One pole of a drone's battery supply is shared out here, on top of a power board in the tail. There is one for plus and one for minus. Positions run along its length from the middle.

- Five cable lugs with M5 screws, from above: the battery at -11; motor controllers at -55, -33, 33 and 55 mm.
- Each controller takes 60 A in hover and 205 A at peak.
- Three contact lands on the board, at -44, 0 and 44 mm, draw up to about 15 A. M4 screws come from below through the board, with 5.4 mm left to bite.
- Insulating M4 standoffs under the board at ±66 mm carry the weight.
- The other pole lies 34 mm away, centre to centre.
- Vibration; damp air. 800 a year.

The battery's lug sits between two pairs of controllers, so each half of the bar carries only half the current: 120 A in hover, 410 A at peak.

The bar is copper, 146 x 16 x 6 mm, cut from plate by laser. Where an M5 hole crosses it, (16 - 5) x 6 = 66 mm² remain: 1.8 A/mm² in hover and 6.2 at peak, which lasts only moments.

The thickness also gives the screws their thread. Lugs and contact lands are all screwed straight into the copper, so there are no loose nuts over a live board. The two end holes are plain, 4.5 mm, for the standoffs' screws.

At 16 mm wide it leaves 18 mm of air to the other bar. A coat of tin keeps the contact faces from tarnishing.

The part in CadQuery (millimetres):

```python
"""Bus bar."""

import cadquery as cq

LEAD_X = 11
BAR = (146, 16, 6)
BAR_SCREW_X = 66
LUG_X = (-55, -33, -LEAD_X, 33, 55)
CONTACT_X = (-44, 0, 44)

bar = (
    cq.Workplane("XY")
    .box(*BAR, centered=(True, True, False))
    .edges("|Z")
    .fillet(2)
    .faces(">Z")
    .workplane()
    .pushPoints([(-BAR_SCREW_X, 0), (BAR_SCREW_X, 0)])
    .hole(4.5)
    .pushPoints([(x, 0) for x in LUG_X])
    .hole(5)
    .pushPoints([(x, 0) for x in CONTACT_X])
    .hole(4)
)

result = bar
```
